Every moving section of a bed deck hangs on two hinges, and this part joins a section's rail to the hinge. With the hinge axis as datum, the rail, 25 mm square, starts 35 mm away and has its top 2 mm below the axis. The rail's side stands 8 mm from the fixed plate that carries the hinge pin. A bought bush turns on the pin: 17 mm outside, 9 mm long, with a flange 23 mm across and 1 mm thick toward the plate. The plywood above is cut back to 19.2 mm from the axis, with only soft padding over the gap. At the knee the next section's plywood, cut back alike and with its underside level with the rail's top, folds up to 49° toward the lug's underside; its M6 bolts sit in 9 mm holes. The worst hinge takes 4 kN along the rail and 0.8 kN across it. 24,000 a year.

Between the rail and the fixed plate there are 8 mm. A 6 mm plate flat on the rail's side leaves 1 mm for the bush's flange and 1 mm of play.

The ear has a 14 mm radius round a 17 mm hole, so it covers the flange and clears the plywood by 5 mm. The corner below the ear comes closer: with a 22 mm radius and the knee fully folded it would swing to 0.4 mm from the next section's plywood, which can shift 1.5 mm on its bolts, so it could rub. I give that corner a 26 mm radius, which leaves 2 mm, or 0.5 mm after the worst shift. Behind it the plate drops to 4 mm below the axis and runs 22 mm deep to 70 mm, which gives 35 mm of overlap for welding to the rail.

The 4 kN acts 15 mm above that strip's middle: 124 MPa of bending and 30 of direct load. The 0.8 kN, 35 mm from the rail, adds 58. The sum of about 212 MPa is too near S235's yield, so I take S355. The plate is laser cut and tumbled; the bush seat is reamed after welding, which would pull it out of true.

The model, in FreeCAD:

```python
"""Hinge lug."""

import FreeCAD as App
import Part
from FreeCAD import Vector

THICK = 6
BUSH_D = 17
EAR_R = 14
LUG_L = 70
LUG_DROP = 4
LUG_H = 22


def plate(corners, holes, thickness):
    """A flat piece about x = 0, from corners (y, z, radius) and holes (point, diameter)."""
    points = [Vector(-thickness / 2, y, z) for y, z, radius in corners]
    profile = Part.Face(Part.makePolygon(points + points[:1]))
    piece = profile.extrude(Vector(thickness, 0, 0))
    for y, z, radius in corners:
        corner = Vector(0, y, z)
        edge = min(piece.Edges, key=lambda e: e.CenterOfMass.distanceToPoint(corner))
        piece = piece.makeFillet(radius, [edge])
    for (y, z), d in holes:
        piece = piece.cut(Part.makeCylinder(d / 2, thickness + 2, Vector(-thickness / 2 - 1, y, z), Vector(1, 0, 0)))
    return piece


hole = BUSH_D

r, low = EAR_R - 0.1, -LUG_DROP - LUG_H
# The large radius under the ear clears the next section's plywood when the knee is folded
corners = [(-EAR_R, EAR_R, r), (-EAR_R, low, 26), (LUG_L, low, 4), (LUG_L, -LUG_DROP, 4), (EAR_R, -LUG_DROP, 3), (EAR_R, EAR_R, r)]

result = plate(corners, [((0, 0), hole)], THICK)
Part.show(result)
```
